- Job: divide a hydraulic steering cylinder into two oil chambers and stop its travel. The piston stays fixed on its rod while the barrel moves.
- Rod: 20 mm diameter, f7. It has two round grooves, 4 mm radius and 0.4 mm deep, centred 24 mm either side of the piston's mid-plane.
- Barrel: 35 mm H8 bore, 185 mm of travel.
- End cartridges: inner faces 227 mm apart. Each face is a flat ring from 26 to 34 mm diameter, round a recess 6.5 mm deep.
- Oil passages: 4 mm holes in the barrel wall, centred 3.5 mm inboard of each cartridge face. They must stay open at the stops.
- Bought seals: piston seal 35 × 27.5 × 3.2, split guide ring 35 × 32 × 9.5, and a 19.5 × 2 O-ring against the rod.
- Load: 6.8 kN along the rod at 105 bar.
- It is always in oil. We need 2,000 a year.

Cartridge faces 227 mm apart and 185 mm of travel leave 42 mm for the piston between its stops. Only the middle 28 mm is full width, at 34.7 mm. The 31 mm hubs on either side do the stopping. At a stop the wide land ends 7 mm from the cartridge, so it clears the oil passage by 1.5 mm. A full-width piston would cover it.

A skirt 2 mm thick and 5.5 mm long at each end is swaged into the rod's grooves, so the rod needs no cross hole. The skirts enter the cartridge recesses with 1 mm to spare. At 105 bar the two beads bear on the rod with 6,800 / (2 × 24.5) = 139 MPa.

Mild steel yields at 235 MPa, is soft enough to swage cold, and does not rust in oil. The piston is turned from bar, with bore, land and grooves in one chucking so that they run true. The inner groove squeezes its O-ring by about 21%.

The part in CadQuery (millimetres):

```python
"""Piston."""

import cadquery as cq

BORE = 35
ROD = 20
ROD_D = ROD - 0.07  # f7 once chromed
PISTON_D, PISTON_L, PISTON_LAND, PISTON_HUB = 34.7, 42, 28, 31
SEAL_GROOVE = (27.5, -7, 3.2)  # ISO 7425-1
BAND_GROOVE = (32, 0, 9.7)
INNER_GROOVE = (23.1, 14, 2.65)
SKIRT_D, SKIRT_END = 24, 26.5  # a skirt at each end is swaged into the rod
SWAGE_AT, SWAGE_R, SWAGE_DEPTH = 24, 4, 0.4  # the grooves are shallow and round, since the rod bends most here


def disc(d, start, width):
    return cq.Workplane("XY", origin=(0, 0, start)).circle(d / 2).extrude(width)


def ring(outside, inside, start, width):
    return disc(outside, start, width).cut(disc(inside, start, width))


def swages(d):
    """Two round beads that sink SWAGE_DEPTH into the diameter d."""
    r = d / 2 - SWAGE_DEPTH + SWAGE_R
    return (
        cq.Workplane("XZ")
        .pushPoints([(r, -SWAGE_AT), (r, SWAGE_AT)])
        .circle(SWAGE_R)
        .revolve(360, (0, 0, 0), (0, 1, 0))
        .intersect(cq.Workplane("XY").cylinder(2 * SKIRT_END, d / 2 + 0.5))
    )


def piston_blank():
    return (
        cq.Workplane("XY")
        .cylinder(PISTON_LAND, PISTON_D / 2)
        .faces("|Z")
        .edges()
        .chamfer(0.5)
        # the hubs stop on the cartridges and leave the ports open
        .union(cq.Workplane("XY").cylinder(PISTON_L, PISTON_HUB / 2))
        .union(cq.Workplane("XY").cylinder(2 * SKIRT_END, SKIRT_D / 2))
        .cut(cq.Workplane("XY").cylinder(2 * SKIRT_END, ROD / 2))
        .cut(ring(BORE, *SEAL_GROOVE))
        .cut(ring(BORE, *BAND_GROOVE))
        .cut(disc(*INNER_GROOVE))
    )


result = piston_blank().union(swages(ROD_D)).cut(swages(SKIRT_D))
```
